- Four of these stand in the base of each of two tube heaters. They carry a heat shield and, through it, the lower half of the hot chamber.
- Datum: the upper face of the base's floor, which is 2 mm sheet with a 5.5 mm hole under each post.
- The shield is 1 mm sheet with the same holes. Its underside must lie 162.5 above the datum.
- A spacer stands on the shield over each post. Its M5 x 10 stud comes down through the shield.
- The chamber surrounds a quartz tube with 3.5 mm of play, so its height matters.
- Wires pass between post and end wall, whose inner face is 38.5 from the post's axis.
- Load: at most about 125 N down, even if four posts bore the whole 51 kg furnace.
- Fan-cooled air; a cut-out trips at 120 °C.
- 480 a year.

At 480 a year this should be little more than a cut length of bar. I saw 12 mm round 6061, then face and tap both ends in a collet. Facing matters because the length of 162.5 sets the height of the chamber, which has 3.5 mm of play round a brittle tube.

Both ends have M5 threads 12 deep. A screw from under the floor enters by 8 mm and the spacer's stud by 9, so neither reaches the bottom. The post can therefore stand first, and the shield follows once the base is wired.

The diameter leaves 3.5 mm of wall round the thread and a lane of 32.5 mm for the wires. Strength does not decide it: 125 N on the 93 mm² beside the thread is 1.3 MPa. Aluminium keeps its strength at 120 °C and needs no coating here.

CAD program (CadQuery, mm):

```python
"""Shield post."""

import cadquery as cq

CORE = {3: 2.5, 4: 3.3, 5: 4.2, 6: 5}
BED_Z = 737
BED_TUBE = (60, 30)
DECK_T = 5
DECK_Z = BED_Z + BED_TUBE[1] + DECK_T
SHAFT_H = 27
SHAFT_Z = DECK_Z + SHAFT_H
BLOCK_TOP = 23
BAR_T = 12
AXIS_Z = 1166
BASE_Z = SHAFT_Z + BLOCK_TOP + BAR_T - AXIS_Z
BASE_FLOOR_T = 2
BASE_FLOOR = BASE_Z + BASE_FLOOR_T
SHIELD_Z = -166.5
SHIELD_T = 1


def blind_threads(face, d, depth):
    """Tapped holes that enter a face on the plane; the core runs on past the thread."""
    return face.cboreHole(CORE[d], d, depth, depth + 3 * (d - CORE[d]))


POST_D, POST_THREAD, POST_L = 12, 12, SHIELD_Z - SHIELD_T - BASE_FLOOR

post = cq.Workplane("XY").circle(POST_D / 2).extrude(POST_L)
for end in ("<Z", ">Z"):
    post = blind_threads(post.faces(end).workplane(), 5, POST_THREAD)

result = post
```
